Each of a toy quadcopter's four arms, set 90° apart, needs a bumper so that a flat wall from any side meets it before the 31.4 mm propeller. Taking heights from the motor cap's shoulder and radii from the rotor axis, it mounts on a round spigot 7.1 mm in diameter and 1.5 mm high, with two side windows 1.8 mm wide and 0.85 mm high starting at the shoulder, and a slot toward the craft's centre, 1.2 mm wide, 0.7 mm deep from the top and running outward from 2.8 mm radius; a notch in the shoulder on the side away from the craft's centre, 2.4 mm wide, 0.5 mm deep and running outward from 3.65 mm radius, lets a nail in; the blades turn at about 6.1 mm, and their 2.9 mm hub reaches down to 1.8 mm. A child fits and removes it by hand, with a nail under its outer edge, and the craft, weighing 0.15 N, may hang by its rim or fall on it from 1 m; 400,000 a year.

Bumps call for a part that bends and comes back, so this is PP, injection moulded. With arms 90° apart, a wall arrives within 45° of one. The rail covers 54.5°, at about 20 mm radius against the blade's 15.7 mm.

Three 1.05 mm spokes run low under the blades and turn up just outside the tips. The rail climbs to 6.8 mm in the middle, level with the blades, but only to 3 mm at its ends, which is enough for a flat wall. The craft's weight on one spoke gives 0.15 × 16 / (π × 1.05³ / 32) = 21 MPa, below PP's yield. Falls load it more: to be tested.

The collar is 0.04 mm tight on the spigot, keyed for direction, with two barbs reaching 0.2 mm into the windows. Their backs slope 30° from the axis, so a nail lifts it off at about 20 N. The propeller has to be off its shaft whenever a guard is fitted or removed, as the closed collar can't pass the blades. The 5.2 mm opening clears the hub by 1.15 mm.

The part in CadQuery (millimetres):

```python
"""Guard."""

from math import atan2, cos, radians, sin, tan
import cadquery as cq

DRAFT = 1.5
CELL = (16, 20, 7.5)  # over all
SWELL = 0.7  # free over the taped pouch
TAPE_T = 0.1
GROUND_GAP = 0.5  # under the belly
BELLY_FLOOR = 0.9
UNDER_PARTS_H = 0.6  # tallest part on the board over the cell
CELL_Z = GROUND_GAP + BELLY_FLOOR
BOARD_Z = CELL_Z + CELL[2] + TAPE_T + SWELL + UNDER_PARTS_H
BOARD_T = 0.8
DECK = BOARD_Z + BOARD_T
CAP_SHOULDER_Z = DECK + 3.9
SPIGOT_D = 7.1
SPIGOT_TOP = CAP_SHOULDER_Z + 1.5
KEY_W = 1.2
KEY_H = 0.7
KEY_FROM = 2.8
BARB_WINDOW = (1.8, 0.85)  # in each side of a spigot: width, height
COLLAR_D = 8.3
COLLAR_H = 2.25
COLLAR_EDGE_R = 0.6
COLLAR_OPENING_D = 5.2
COLLAR_GRIP = 0.04
BARB = (1.3, 0.2)  # width, reach into the spigot's window
BARB_RELEASE = 30  # its back, from the axis
SPOKE_D = 1.05
SPOKE_Z = 0.6
SPOKE_ANGLE = 54.5
SPOKE_KNEE = (18.8, 17.4)  # where it turns up: middle spoke, side spokes
SPOKE_BEND_R = 3.8
RAIL_D = 1.3
RAIL_R = 20.2
RAIL_Z = (6.8, 3)  # middle, ends
BASE = (True, True, False)


def lean(height, angle=DRAFT):
    return height * tan(radians(angle))


def polar(r, angle, z=0.0):
    return cq.Vector(r * cos(radians(angle)), r * sin(radians(angle)), z)


def turned(points, rounds=()):
    """A solid of revolution about Z through (r, z) points; rounds: (index of a corner, radius)."""
    profile = cq.Sketch().polygon([*points, points[0]])
    for corner, radius in rounds:
        profile.reset().vertices(cq.selectors.NearestToPointSelector((*points[corner], 0))).fillet(radius)
    return cq.Workplane("XZ").placeSketch(profile.reset()).revolve(360, (0, 0, 0), (0, 1, 0))


def rail_path():
    """The guard's rail: an arc in a plane that rises outward."""
    return cq.Edge.makeThreePointArc(polar(RAIL_R, -SPOKE_ANGLE, RAIL_Z[1]), polar(RAIL_R, 0, RAIL_Z[0]), polar(RAIL_R, SPOKE_ANGLE, RAIL_Z[1]))


r, bore, lip = COLLAR_D / 2, (SPIGOT_D - COLLAR_GRIP) / 2, SPIGOT_TOP - CAP_SHOULDER_Z + 0.05
collar = turned([(bore + 0.15, 0), (r - 0.02, 0), (r, SPOKE_Z), (r - lean(COLLAR_H - SPOKE_Z), COLLAR_H), (COLLAR_OPENING_D / 2, COLLAR_H), (COLLAR_OPENING_D / 2 + 0.02, lip),
                 (bore, lip), (bore, 0.3)], [(3, COLLAR_EDGE_R), (4, 0.25)])
tip = SPIGOT_D / 2 - BARB[1]
top = BARB_WINDOW[1] - 0.03
crest = top - BARB[1] / tan(radians(BARB_RELEASE))
# ramped both ways: a guard goes on and off with about 20 N
barbs = turned([(bore + 0.1, 0.05), (bore + 0.3, 0.05), (bore + 0.3, top), (tip + BARB[1], top), (tip, crest), (tip, crest - 0.05)]).intersect(
    cq.Workplane().box(BARB[0], COLLAR_D, 1, centered=BASE)
)
key = cq.Workplane(origin=(-(KEY_FROM + 0.1 + r - 0.4) / 2, 0, lip - KEY_H + 0.1)).box(r - 0.4 - KEY_FROM - 0.1, KEY_W - 0.1, KEY_H, centered=BASE)
guard = collar.union(barbs).union(key)

rail = rail_path()
rail_start, rail_end = (cq.Plane(rail.positionAt(end), normal=rail.tangentAt(end)) for end in (0, 1))
guard = guard.union(cq.Workplane(rail_start).circle(RAIL_D / 2).sweep(rail))
for plane in (rail_start, rail_end):
    guard = guard.union(cq.Workplane(plane).sphere(RAIL_D / 2 + 0.04))

for angle in (0, SPOKE_ANGLE, -SPOKE_ANGLE):
    side = angle != 0
    knee, rail_z = SPOKE_KNEE[side], RAIL_Z[side]
    rise = atan2(rail_z - SPOKE_Z, RAIL_R - knee)
    bend = SPOKE_BEND_R * tan(rise / 2)  # from the knee to either end of its arc
    path = (
        cq.Workplane("XZ")
        .moveTo(r - 0.35, SPOKE_Z)
        .lineTo(knee - bend, SPOKE_Z)
        .tangentArcPoint((knee + bend * cos(rise), SPOKE_Z + bend * sin(rise)), relative=False)
        .lineTo(RAIL_R, rail_z)
    )
    spoke = cq.Workplane("YZ", origin=(r - 0.35, 0, SPOKE_Z)).circle(SPOKE_D / 2).sweep(path)
    guard = guard.union(spoke.rotate((0, 0, 0), (0, 0, 1), angle))

result = guard
```
